A small boat's hull and deck, both 3 mm formed plastic, meet edge to edge at a level seam. This part joins them from inside along the port bow.

- It runs from 31 to 560 mm aft of the bow tip, where the next strip begins.
- At 50, 120, 240, 362 and 560 mm aft, the seam's outside lies 55, 88, 134, 170 and 206 mm from the centre line.
- There the deck's rim rises 5, 6, 8, 10 and 16 mm above the seam, then slopes inboard at 28 to 36° to the horizontal. The hull turns inboard 11, 11, 9, 7 and 5 mm below the seam, to 18, 29, 45, 52 and 64° from the horizontal.
- The skins thicken unevenly toward their rims.
- A bulkhead 520 mm aft offers a step 17 mm below the seam to stand on.
- Hauling by the bow puts 450 N through the seam, shared by both sides.
- Damp, salt air. 60 a year.

The section changes all the way along a curved, twisting seam, so no stock strip fits. At 60 a year a mould wouldn't pay. I sinter it in PA12, standing on end.

Its back follows both skins round their creases, 1 mm off them, and that gap is filled with paste. The skins vary in thickness, so a close fit would bind in places. Fourteen small nibs, 30 mm long and 5 mm wide, reach across the paste and are filed until the strip sits right.

It laps the deck by 20 mm and the hull by 18 to 20 mm. At the bulkhead its lower edge is cut flat, to stand on the step. On the hull side, 529 x 18 mm is about 9,500 mm² of bond. Half of 450 N over that is 0.024 MPa, little for paste. The inner face is a straight chord, 3 mm in from the back at each edge, so the strip is thickest behind the corner, where the seam would hinge.

The part in FreeCAD (millimetres):

```python
"""Port fore inwale."""

import math
import FreeCAD as App
import Part
from FreeCAD import Vector

SKIN = 3
SEAM = 318  # height of the bonded hull-to-deck seam
SEAM_DRAFT, OVERRUN = 2, 20  # each shell is lofted past the seam, and trimmed back to it
CREASE = 7  # how far the rounding of a chine or knuckle reaches along each panel
KEEL_AFT, DEADRISE = 56, 20  # the straight run of the bottom
CHINE_AFT = 198
RIDGE_X, RIDGE_Z, FORE_SLOPE, AFT_SLOPE = 1144, 374, 2, 3  # the deck's two planes meet at a ridge


def tan(degrees):
    return math.tan(math.radians(degrees))


CHINE_AFT_Z = KEEL_AFT + CHINE_AFT * tan(DEADRISE)
OFFSETS = [
    (0, 305, 4, 306, 12, 309, 323, 6, 6),
    (6, 302, 7, 303, 22, 308, 323, 12, 5),
    (20, 298, 10, 300, 35, 308, 323, 21, 2),
    (50, 290, 14, 294, 55, 307, 323, 37, 0),
    (120, 260, 18, 269, 88, 307, 324, 64, 0),
    (185, 217, 20, 232, 115, 308, 325, 88, 0),
    (240, 176, 22, 197, 134, 309, 326, 105, 0),
    (300, 141, 27, 167, 153, 310, 327, 121, 0),
    (362, 109, 50, 155, 170, 311, 328, 135, 0),
    (430, 73, 80, 149, 185, 312, 330, 149, 0),
    (470, 53, 94, 146, 192, 312, 331, 157, 0),
    (510, 45, 107, 143, 199, 313, 332, 164, 0),
    (560, 45, 121, 139, 206, 313, 334, 171, 0),
    (690, 45, 150, 133, 221, 313, 336, 182, 0),
    (850, 46, 175, 127, 231, 313, 338, 188, 0),
    (940, 48, 184, 125, 235, 311, 339, 190, 0),
    (1015, 51, 190, 125, 238, 302, 340, 190, 0),
    (1112, 55, 196, 127, 240, 289, 341, 190, 0),
    (1176, KEEL_AFT, CHINE_AFT, CHINE_AFT_Z, 240, 286, 341, 189, 0),
    (1600, KEEL_AFT, CHINE_AFT, CHINE_AFT_Z, 240, 282, 335, 187, 0),
    (1770, KEEL_AFT, CHINE_AFT, CHINE_AFT_Z, 240, 280, 330, 186, 0),
]
STATIONS = [0, 4, 10, 18, 30, 45, 65, 90, 120, *range(150, 600, 30), *range(600, 1080, 40), 1080, 1112, 1144, 1176, 1208, *range(1240, 1600, 60), 1600, 1685, 1770]
INWALE_ENDS = (30, 560, 1150, 1728)
INWALE_Z = 301
INWALE_T = 3
INWALE_LAP = 20
INWALE_NIBS, NIB_W, NIB_LENGTH = (150, 200, 250, 300, 430, 480, 530, 600, 680, 760, 840, 920, 1110, 1240, 1300, 1360, 1420, 1620, 1680), 5, 30
BOND = 0.1
LAP_PASTE = 1


def offsets(x):
    """The table's row at any station, on fair curves that never overshoot."""
    k = max(i for i in range(len(OFFSETS) - 1) if OFFSETS[i][0] <= max(x, 0))
    rate = lambda i, c: (OFFSETS[i + 1][c] - OFFSETS[i][c]) / (OFFSETS[i + 1][0] - OFFSETS[i][0])

    def slope(i, c):
        p, q = rate(max(i - 1, 0), c), rate(min(i, len(OFFSETS) - 2), c)
        return 2 * p * q / (p + q) if p * q > 0 else 0

    a, b = OFFSETS[k], OFFSETS[k + 1]
    h = b[0] - a[0]
    t = (x - a[0]) / h
    return [(1 + 2 * t) * (1 - t) ** 2 * a[c] + t * (1 - t) ** 2 * h * slope(k, c) + t * t * (3 - 2 * t) * b[c] + t * t * (t - 1) * h * slope(k + 1, c) for c in range(1, len(a))]


def deck_z(x):
    return RIDGE_Z - abs(x - RIDGE_X) * tan(FORE_SLOPE if x < RIDGE_X else AFT_SLOPE)


def hull_corners(x):
    """Keel, chine, knuckle and a point above the seam."""
    keel, chine, chine_z, beam, knuckle, *_ = offsets(x)
    return [Vector(x, 0, keel), Vector(x, chine, chine_z), Vector(x, beam - (SEAM - knuckle) * tan(SEAM_DRAFT), knuckle), Vector(x, beam + OVERRUN * tan(SEAM_DRAFT), SEAM + OVERRUN)]


def deck_corners(x):
    """A point below the seam, sheer, deck edge and crown."""
    *_, beam, _, sheer, deck, droop = offsets(x)
    top = deck_z(x) - droop
    return [Vector(x, beam + OVERRUN * tan(SEAM_DRAFT), SEAM - OVERRUN), Vector(x, beam - (sheer - SEAM) * tan(SEAM_DRAFT), sheer), Vector(x, deck, top), Vector(x, 0, top)]


def inset(corners, x, wall):
    """The half section at x, with each panel moved inward by wall, square to its surface."""
    points = corners(x)
    if not wall:
        return points
    runs = [b - a for a, b in zip(corners(x - 0.5), corners(x + 0.5))]
    normals = [Vector(0, a.z - b.z, b.y - a.y).normalize() for a, b in zip(points, points[1:])]
    moved = []
    for k, (point, run) in enumerate(zip(points, runs)):
        n, m = normals[max(k - 1, 0)], normals[min(k, len(normals) - 1)]
        if point.y == 0:
            n = Vector(0, -m.y, m.z)
        d, e = (wall * math.hypot(1, run.dot(v)) for v in (n, m))
        c = n.dot(m)
        moved.append(point + ((n * d + m * e) / (1 + c) if c > 0.9 else (n * (d - c * e) + m * (e - c * d)) / (1 - c * c)))
    return moved


def frame_line(corners, x, wall):
    """The edges of the section at x, port and starboard, with its creases rounded."""
    half = inset(corners, x, wall)
    port = [Vector(p.x, -p.y, p.z) for p in half if abs(p.y) > 1e-6]
    line = port[::-1] + half if corners is hull_corners else half[:-1] + port[::-1]
    edges, last = [], line[0]
    for a, b, c in zip(line, line[1:], line[2:]):
        bend = math.degrees((b - a).getAngle(c - b))
        reach = max(CREASE - 2 * wall * tan(bend / 4) * math.hypot(1, tan(bend / 2)), 1)
        start, end = (b + (p - b) * (reach / math.hypot((p - b).Length, 2.4 * reach)) for p in (a, c))
        crease = Part.BezierCurve()
        crease.setPoles([start, b, end])
        edges += [Part.LineSegment(last, start).toShape(), crease.toShape()]
        last = end
    return [*edges, Part.LineSegment(last, line[-1]).toShape()]


def girth(x, along, wall):
    """A point of the starboard side, so far along the section from the seam: up the deck, or down the hull."""
    length = OVERRUN + abs(along)
    for edge in frame_line(deck_corners if along > 0 else hull_corners, x, wall):
        if length <= edge.Length:
            break
        length -= edge.Length
    point = edge.valueAt(edge.getParameterByLength(length))
    return Vector(x, abs(point.y), point.z)


SIDES = (-1, 1)  # port, starboard


def inwale_line(x):
    """Its back follows hull and deck round their creases, a paste line off them."""
    back = [girth(x, INWALE_LAP * k / 6.5, SKIN + LAP_PASTE) for k in (-6.5, -5.5, -4.5, -3.5, -2.5, -1.5, -0.5, 0.5, 1.5, 2.5, 3.5, 4.5, 5.5, 6.5)]
    low, high = (end + (near - end).cross(Vector(way, 0, 0)).normalize() * INWALE_T for end, near, way in ((back[0], back[1], -1), (back[-1], back[-2], 1)))
    curve = Part.BSplineCurve()
    curve.interpolate(Points=back, Parameters=[float(i) for i in range(len(back))])
    return Part.Wire([curve.toShape(), Part.LineSegment(back[-1], high).toShape(), Part.LineSegment(high, low).toShape(), Part.LineSegment(low, back[0]).toShape()])


def nib(x, along):
    """A short rib on an inwale's back, which reaches across the paste to the skin."""
    corners = [(along + way * NIB_W / 2, SKIN + gap) for way, gap in ((-1, 1.5 * BOND), (1, 1.5 * BOND), (1, LAP_PASTE + 1), (-1, LAP_PASTE + 1))]
    sections = []
    for way in SIDES:
        points = [girth(x + way * NIB_LENGTH / 2, *corner) for corner in corners]
        sections.append(Part.makePolygon(points + points[:1]))
    return Part.makeLoft(sections, True, True)


start, end = INWALE_ENDS[0] + 1, INWALE_ENDS[1]
sections = [inwale_line(x) for x in (start, *(x for x in STATIONS if start + 10 < x < end - 10), end)]
strip = Part.makeLoft(sections, True, False, False, 8)
strip = strip.fuse([nib(x, along) for x in INWALE_NIBS if start < x < end for along in (-13.5, 15 if x <= 300 else 4)])
strip = strip.common(Part.makeBox(600, 300, 100, Vector(0, 0, INWALE_Z)))

result = strip.mirror(Vector(0, 0, 0), Vector(0, 1, 0))
Part.show(result)
```
